The floor of a processor's liquid cold plate takes 500 W from a 69 x 72.4 mm lid, through grease, into coolant at 15 bar proof pressure; 20,000 a year. From the lid's centre (x, y in mm), a moulded top of 92 x 117, with three corners of 18 radius and the front right one cut by 10, seals on the upper face along x = ±23, y = ±34, with legs out to ±44.5. Inside, 40 x 62 x 3.8 is free for fins and the 1.4 mm rubber mat that lies on them, with jets along the middle. Screws of 2.5 mm come from below at (42.3, -43), (41.3, -24/-8/8/24/40), (0/±17, 54.5) and half a turn round; M4 screws reach 4.2 in from above at (0, 39), (11, 39) and half a turn round. Pegs of 2.5 enter at (±37, -48). Captive 5 mm screws pass at (±42.5, 0) and (±25, ±54.5); raised, their 9 mm clips and tips need 2.2 of height above the lid.

Heat asks for copper and 15 bar asks for hard copper, so I mill it from half-hard plate; a hot forging would be soft. The flange is 3 mm thick. A pad of 70 x 73 x 1.8 mm covers the lid and makes 4.8 mm where the pressure bends it: across the 46 mm between the seal's sides that gives about 66 MPa.

The pad runs on to y = ±44.5, because the M4 screws need more thread than the flange has. Their holes are tapped right through, beyond the lid's edge. With 0.5 mm reliefs at the captive screws, the pad leaves 2.3 mm for clips and tips.

Over the heat I skive 131 fins, 0.2 thick, 0.2 apart, 2.4 high and 39 long: 24,500 mm2 of surface. Nothing else stands above their root, so the skiving blade has a free run and the seal's land stays flat. Countersinks bury the case screws' heads 0.5 mm. The contact face is lapped last, for a thin film of grease.

CAD program (FreeCAD, mm):

```python
"""Base."""

import FreeCAD as App
import Part
from FreeCAD import Vector
from math import cos, radians, sin, tan

WIDTH, LENGTH, CORNER_R, KEY_CUT = 92, 117, 18, 10
SIDE_X, END_X, END_Y = 42.5, 25, 54.5
MOUNTS = [(-SIDE_X, 0, 180), (SIDE_X, 0, 0), (-END_X, -END_Y, -90), (END_X, END_Y, 90), (END_X, -END_Y, -90), (-END_X, END_Y, 90)]
BASE_T, MOUNT_HOLE = 3, 5.5
RELIEF_R, RELIEF_DEPTH, FLARE = 5.1, 0.5, 15
PAD_W, PAD_L, PAD_R, PAD_H = 70, 73, 3, 1.8  # contact pad for the SP5 lid
TONGUE_W, TONGUE_Y = 34, 44.5  # the pad runs on past the lid at both ends and takes the tie screws
FIN_W, FIN_PITCH, FIN_H, FIN_L, FIN_COUNT = 0.2, 0.4, 2.4, 39, 131  # skived fins under the jets, along x
DOWELS = [(s * 37, -48) for s in (1, -1)]
BOSS_X, BOSS_STEP, END_BOSS, PORT_BOSS = 41.3, 16, 17, (42.3, -43)
SIDE_BOSSES = [PORT_BOSS] + [(BOSS_X, BOSS_STEP * (i + 0.5)) for i in range(-2, 3)]
BOSSES = [(s * x, s * y) for s in (1, -1) for x, y in SIDE_BOSSES + [(i * END_BOSS, END_Y) for i in (-1, 0, 1)]]
CASE_HEAD = 4.7
CASE_SUNK = 0.5
CASE_HOLE = 2.9
TIE_Y, TIE_STEP = 39, 11
TIES = [(s * x, s * TIE_Y) for s in (1, -1) for x in (0, TIE_STEP)]
TIE_D = 4


def upright_edges(shape):
    return [e for e in shape.Edges if abs(e.tangentAt(e.FirstParameter).z) > 0.99]


def footprint():
    """Three round corners, and a cut one that shows which way the plate goes on."""
    plate = Part.makeBox(WIDTH, LENGTH, BASE_T, Vector(-WIDTH / 2, -LENGTH / 2, 0))
    key = [e for e in upright_edges(plate) if e.CenterOfMass.x > 0 and e.CenterOfMass.y < 0]
    plate = plate.makeChamfer(KEY_CUT, key)
    corners = [e for e in upright_edges(plate) if e.CenterOfMass.x < 0 or e.CenterOfMass.y > 0]
    return plate.makeFillet(CORNER_R, corners)


def notch(radius):
    """A flared notch from a mounting screw out through the edge."""
    a, reach = radians(FLARE), 6
    root, mouth = (-radius * sin(a), radius * cos(a)), (reach, radius / cos(a) + reach * tan(a))
    root_1, root_2 = Vector(root[0], -root[1], 0), Vector(root[0], root[1], 0)
    mouth_1, mouth_2 = Vector(mouth[0], -mouth[1], 0), Vector(mouth[0], mouth[1], 0)
    outline = Part.Wire([
        Part.LineSegment(mouth_1, root_1).toShape(),
        Part.Arc(root_1, Vector(-radius, 0, 0), root_2).toShape(),
        Part.LineSegment(root_2, mouth_2).toShape(),
        Part.LineSegment(mouth_2, mouth_1).toShape(),
    ])
    return Part.Face(outline).extrude(Vector(0, 0, RELIEF_DEPTH))


def contact_pad():
    half = [(PAD_W / 2, -PAD_L / 2), (PAD_W / 2, PAD_L / 2), (TONGUE_W / 2, TONGUE_Y), (-TONGUE_W / 2, TONGUE_Y)]
    points = [Vector(s * x, s * y, -PAD_H) for s in (1, -1) for x, y in half]
    pad = Part.Face(Part.makePolygon(points + points[:1])).extrude(Vector(0, 0, PAD_H))
    return pad.makeFillet(PAD_R, upright_edges(pad))


base = footprint().fuse(contact_pad())
for x, y, turn in MOUNTS:
    base = base.cut(notch(RELIEF_R).rotated(Vector(0, 0, 0), Vector(0, 0, 1), turn).translated(Vector(x, y, 0)))

for d, places in ((MOUNT_HOLE, [m[:2] for m in MOUNTS]), (TIE_D, TIES), (CASE_HOLE, DOWELS + BOSSES)):
    base = base.cut([Part.makeCylinder(d / 2, BASE_T + PAD_H, Vector(x, y, -PAD_H)) for x, y in places])

# the case screws come from below
sink_r, hole_r = CASE_HEAD / 2 + CASE_SUNK, CASE_HOLE / 2
base = base.cut([Part.makeCone(sink_r, hole_r, sink_r - hole_r, Vector(x, y, 0)) for x, y in BOSSES])

fins = [
    Part.makeBox(FIN_L, FIN_W, FIN_H, Vector(-FIN_L / 2, (i - (FIN_COUNT - 1) / 2) * FIN_PITCH - FIN_W / 2, BASE_T))
    for i in range(FIN_COUNT)
]

result = base.multiFuse(fins).removeSplitter()
Part.show(result)
```
